The outer shell of a robotic mower rests on four steel balls, 16 mm across, and this part ties it to each of them. With the shell's seat as zero, the ball touches the seat at rest, and must be free to sink 10 mm before it is held, so that a lifted shell can be sensed. Two bosses on the seat, 32 mm apart, take 3.5 mm thread-forming screws; the ball's 5 mm neck ends in a hexagon 27 mm down. The four together must hold the 83 N chassis in a gentle lift, yet let go when someone pulls the shell off for service. Rain and clippings get in. The yearly number is 60,000.

Two opposite needs settle this part: hold the ball, and release it. A tube 19.8 mm across with a 1.6 mm wall guides the ball for its 10 mm of travel. There a lip, 0.8 mm inside the ball's radius, catches it 3.5 mm under its middle.

Two crossed slits, 15 mm long, part the tube's end into four fingers. Each bends over 12 mm and, stiffened by its curved section, takes about 57 N a mm. The estimated pull-off is 60 to 80 N for each socket, against 83 / 4 = 21 N in a level lift; this is to be tested. So the socket holds, yet lets go to a pull by hand at one corner after another, and each snap strains the fingers' roots by about 3.5%, where acetal stands about 4% many times. Slits of 11 mm would leave each finger only 8 mm to bend over, at about 170 N a mm: the pull-off would be 190 to 240 N, too hard for a pull by hand, and the strain about 7.6%. A flared mouth lets the ball snap back in. The foot ends at 24.5 mm, clear of the hexagon.

Acetal springs back after many such snaps, and it slides on steel when wet. The bore is formed from above down to the lip and the mouth from below, so the lip is no undercut. The slits' sides lean 3.2 degrees, so the mould's halves shut on each other without rubbing. A 22 x 42 mm flange takes the screws.

The part in FreeCAD (millimetres):

```python
"""Ball socket."""

import math
import FreeCAD as App
import Part
from FreeCAD import Vector

DRAFT = 1.0
BALL_D = 16
LIFT = 10
SOCKET_PITCH = 32
SOCKET_WALL, SOCKET_WIDE, SOCKET_LIP = 1.6, 22, (0.8, 3.5)  # lip: its barb, and how far under the ball's middle it bears
SOCKET_FOOT, SOCKET_SLIT = -BALL_D / 2 - SOCKET_LIP[1] - 3 - LIFT, (2.8, 15, 3.2)  # slit: its width at the foot, its length, and the lean of its sides


def lean(height, draft=DRAFT):
    return abs(height) * math.tan(math.radians(draft))


def peg(d, z0, z1, draft=0.6):
    """A boss or cored hole, d across at z0, that tapers toward z1."""
    return Part.makeCone(d / 2, d / 2 - lean(z1 - z0, draft), abs(z1 - z0), Vector(0, 0, z0), Vector(0, 0, z1 - z0))


def outline(x, y, radius, z):
    """A rectangle with round corners, whose centres are at +-x, +-y."""
    centres = [(x, y), (-x, y), (-x, -y), (x, -y)]
    arcs = [
        Part.makeCircle(radius, Vector(cx, cy, z), Vector(0, 0, 1), 90 * k, 90 * k + 90)
        for k, (cx, cy) in enumerate(centres)
    ]
    edges = []
    for arc, following in zip(arcs, arcs[1:] + arcs[:1]):
        edges += [arc, Part.makeLine(arc.Vertexes[-1].Point, following.Vertexes[0].Point)]
    return Part.Wire(edges)


def flange(radius=6):
    """A drafted plate that has its size at its underside and tapers toward z = 0."""
    x, y = SOCKET_WIDE / 2 - radius, SOCKET_PITCH / 2 + 5 - radius
    return Part.makeLoft([
        outline(x, y, radius, -SOCKET_WALL),
        outline(x, y, radius - lean(SOCKET_WALL), 0),
    ], True, True)


def turned(profile):
    """The body of revolution of a profile (radius, height)."""
    points = [Vector(r, 0, z) for r, z in profile]
    face = Part.Face(Part.makePolygon(points + points[:1]))
    return face.revolve(Vector(0, 0, 0), Vector(0, 0, 1), 360)


def socket_screws(x, y):
    return [(x, y + s * SOCKET_PITCH / 2) for s in (1, -1)]


def socket_bore():
    """The inside of a socket, from its flange at z = 0 down; the ball may sink by LIFT before the lip holds it."""
    lip = -BALL_D / 2 - SOCKET_LIP[1] - LIFT
    return turned([
        (0, 1),
        (BALL_D / 2 + 0.3, 1),
        (BALL_D / 2 + 0.1, lip + 1.3),
        (BALL_D / 2 - SOCKET_LIP[0], lip),
        (BALL_D / 2 + 0.5, SOCKET_FOOT),
        (0, SOCKET_FOOT),
    ])


def socket_slits():
    wide, long, draft = SOCKET_SLIT
    top = SOCKET_FOOT + long
    low, high = wide / 2, wide / 2 - lean(long, draft)
    points = [
        Vector(-low, -12, SOCKET_FOOT),
        Vector(low, -12, SOCKET_FOOT),
        Vector(high, -12, top),
        Vector(-high, -12, top),
    ]
    slit = Part.Face(Part.makePolygon(points + points[:1])).extrude(Vector(0, 24, 0))
    return [slit.rotated(Vector(0, 0, 0), Vector(0, 0, 1), angle) for angle in (45, 135)]


foot = SOCKET_FOOT
p = flange().fuse(peg(BALL_D + 0.6 + 2 * SOCKET_WALL, -SOCKET_WALL, foot)).removeSplitter()
p = p.cut(socket_bore())
for slit in socket_slits():
    p = p.cut(slit)
for x, y in socket_screws(0, 0):
    p = p.cut(Part.makeCylinder(3.9 / 2, 4, Vector(x, y, -3)))

result = p.removeSplitter()
Part.show(result)
```
